- Job: the ground edge of a hand-held snow thrower. It lifts snow off the ground into a turning auger, and the head slides on it.
- Datum: the auger's axis; "up" runs along the tube, which is held at 30 to 45 degrees to the ground.
- Auger: sweeps a radius of 76.5 mm and must never be touched.
- Housing: a curved back of 80 mm radius ends level with the axis. There a flat ledge faces down, 80 to 101 mm behind the axis and 296 mm long; it accepts fixings along a line 90 mm behind the axis.
- Side walls: inner faces 142 mm either side of the middle, round undersides of 83 mm radius. They must stay off the ground.
- Load: 150 N on the edge; the ground also pushes it toward the auger.
- Grit, salt and wet, down to -20 °C. The user replaces it at home with ordinary hand tools.
- 50,000 a year, plus spares.

This part wears, slides and takes knocks in frost, so it is injection-moulded HDPE.

The front face carries on from the curved back, but eases out from 80 to 82 mm radius. That leaves 5.5 mm to the auger at the heel, as room to give under load. A straight ramp of 31 mm then leads to the edge, 68 mm behind and 65 mm below the axis. With the tube at 30 degrees, the side walls clear the ground by about 9.5 mm; at 45 degrees, by 12 mm. The underside is bevelled to a 29 degree line, so the edge touches first over the whole range.

Horns at both ends reach 6 mm behind the side walls with 0.2 mm of play. When the ground pushes the scraper toward the auger, they bear on the walls.

Twelve ribs and two thicker end ribs stiffen a 4 mm section. At the flange they are 3.7 and 4.9 mm thick, more than the usual 60% of the wall, so the section swells to about 4.9 and 5.5 mm at their roots. That costs some cooling time and leaves shallow sinks, which do no harm on a wear part. Seven screws at 42 mm pitch hold the flange from below.

CAD program (CadQuery, mm):

```python
"""Scraper."""

from math import atan2, cos, degrees, dist, radians, sin

import cadquery as cq

WALL = 3
DRAFT = 0.6
GAP = 0.2
SCREW_HOLE = 4.6
SCROLL_R = 80
RING_R = SCROLL_R + WALL
INNER_X = 142
SIDE_X = 163
SIDE_DRAFT = 0.55
LEDGE_Y, SCRAPER_PITCH = 101, 42
SCRAPER_SCREWS = [(k * SCRAPER_PITCH, 90) for k in range(-3, 4)]
GUSSET_XS = [x + side * SCRAPER_PITCH / 4 for x, _ in SCRAPER_SCREWS for side in (-1, 1)]
SCRAPER_T, SCRAPER_TURN, SCRAPER_RAKE, SCRAPER_RAMP, SCRAPER_LAND = 4, 25, 11, 31, 0.8
HORN_X, HEEL_RELIEF = 148, 2  # the scraper's ends lie on the side walls; between them it has room to give
FLATTEST = 29  # the edge is the head's lowest point down to this angle between tube and ground


def polar(radius, angle, centre=(0, 0)):
    return centre[0] + radius * cos(radians(angle)), centre[1] + radius * sin(radians(angle))


def arc_middle(start, end, heading):
    """The middle of the arc that leaves start at the angle heading and runs to end."""
    turn = degrees(atan2(end[1] - start[1], end[0] - start[0])) - heading
    return polar(dist(start, end) / (2 * cos(radians(turn / 2))), heading + turn / 2, start)


SCRAPER_HEEL = polar(SCROLL_R + HEEL_RELIEF, -SCRAPER_TURN)
SCRAPER_EDGE = polar(SCRAPER_RAMP, -90 - SCRAPER_RAKE, SCRAPER_HEEL)

back, corner = polar(SCRAPER_T, -SCRAPER_TURN, SCRAPER_HEEL), (SCROLL_R + SCRAPER_T - 0.5, -SCRAPER_T)
land = polar(SCRAPER_LAND, -SCRAPER_RAKE, SCRAPER_EDGE)
# bevel and ribs stay above this line
bevel, skid = [polar(length, 90 - FLATTEST, land) for length in (10, 63)]

scraper = (
    cq.Workplane("YZ")
    .moveTo(SCROLL_R, 0)
    .threePointArc(arc_middle((SCROLL_R, 0), SCRAPER_HEEL, -90), SCRAPER_HEEL)
    .lineTo(*SCRAPER_EDGE)
    .lineTo(*land)
    .lineTo(*bevel)
    .lineTo(*back)
    .threePointArc(arc_middle(corner, back, -91), corner)
    .lineTo(LEDGE_Y - 0.1, -SCRAPER_T)
    .lineTo(LEDGE_Y, 0)
    .close()
    .extrude(SIDE_X, both=True)
)

gusset = (
    cq.Workplane("YZ")
    .polyline([
        (SCROLL_R + 2, -1),
        polar(SCROLL_R + 2, -12),
        polar(2, 180 - SCRAPER_TURN, back),
        polar(1, 180, bevel),
        skid,
        (LEDGE_Y - 0.5, -1),
    ])
    .close()
    .extrude(INNER_X, both=True)
)
ribs = (
    cq.Workplane("XY")
    .pushPoints([(x, 80) for x in GUSSET_XS[1:-1]])
    .rect(3.8, 70)
    .extrude(-62, taper=DRAFT)
)
end_ribs = (  # the end ribs back the horns
    cq.Workplane("XY")
    .pushPoints([(side * (INNER_X - 3.5), 80) for side in (-1, 1)])
    .rect(5, 70)
    .extrude(-62, taper=DRAFT)
)
scraper = scraper.union(ribs.union(end_ribs).intersect(gusset))

horns = (
    cq.Workplane("XY", origin=(0, 0, SCRAPER_HEEL[1]))
    .rect(2 * HORN_X, 300)
    .extrude(-70 - SCRAPER_HEEL[1], taper=-DRAFT)
    .cut(cq.Workplane("YZ").circle(RING_R + GAP).extrude(SIDE_X, both=True))
)
room = (
    cq.Workplane("XY")
    .rect(2 * (INNER_X - 0.3), 300)
    .extrude(-70, taper=-SIDE_DRAFT)
    .union(horns)
)
scraper = scraper.intersect(room)

screw_holes = (
    cq.Workplane("XY")
    .pushPoints(SCRAPER_SCREWS)
    .circle(SCREW_HOLE / 2)
    .extrude(-SCRAPER_T, taper=-1)
)
result = scraper.cut(screw_holes)
```
